A small flap rides on a grease pump's rotating stirrer and senses when the reservoir is empty. It needs a pivot, 4,000 a year.

- The pivot stands upright on a 3 mm steel plate with a 5.2 mm hole and is welded there. Nothing may project below the plate.
- The flap is 27 mm tall and rests on the plate. Its bore is 6.3 mm at the narrowest. It must swing freely through 50° and must not climb off.
- The flap is fitted from above, after the welding.
- Grease pushes sideways with up to 10 N, about 18 mm above the plate.
- A fixed vane passes 32 mm above the plate.

The flap is fitted after welding, so the pin's upper end must be no wider than its shank and the retainer has to be removable. I turn it from 6 mm S235 bar, which welds well and leaves 0.3 mm of play in the flap, enough for zinc and grease.

A 4.9 mm tail reaches through the plate's full 3 mm, and the step up to 6 mm rests on the plate and sets the height. The side load bends the tail to 10 × 18 / 11.5 = 16 MPa, so strength is no issue.

A groove 4 mm across and 0.8 wide starts 27.3 mm up and takes a standard E-clip, with 0.3 mm left above the flap. The pin ends at 29.5 mm, 2.5 below the vane.

CAD program (FreeCAD, mm):

```python
"""Flap pin."""

import FreeCAD as App
import Part
from FreeCAD import Vector

PADDLE_T = 3
PIVOT_D = 6
PIVOT_TAIL_D = 4.9
FLAP_H = 27


def turned(*outline):
    """A body of revolution from (radius, z) corners."""
    points = [Vector(r, 0, z) for r, z in outline]
    profile = Part.Face(Part.makePolygon(points + points[:1]))
    return profile.revolve(Vector(0, 0, 0), Vector(0, 0, 1), 360)


def ring(inner, outer, low, high):
    return turned((inner, low), (outer, low), (outer, high), (inner, high))


CLIP_Z, CLIP_GROOVE_D, CLIP_GROOVE_W, PIVOT_H = FLAP_H + 0.3, 4, 0.8, FLAP_H + 2.5
PIVOT_OUTLINE = [
    (PIVOT_TAIL_D / 2 - 0.3, -PADDLE_T),
    (PIVOT_TAIL_D / 2, 0.3 - PADDLE_T),
    (PIVOT_TAIL_D / 2, 0),
    (PIVOT_D / 2, 0),
    (PIVOT_D / 2, PIVOT_H),
]

pin = turned((0, -PADDLE_T), *PIVOT_OUTLINE, (0, PIVOT_H))
pin = pin.cut(ring(CLIP_GROOVE_D / 2, PIVOT_D, CLIP_Z, CLIP_Z + CLIP_GROOVE_W))  # DIN 6799

result = pin
Part.show(result)
```
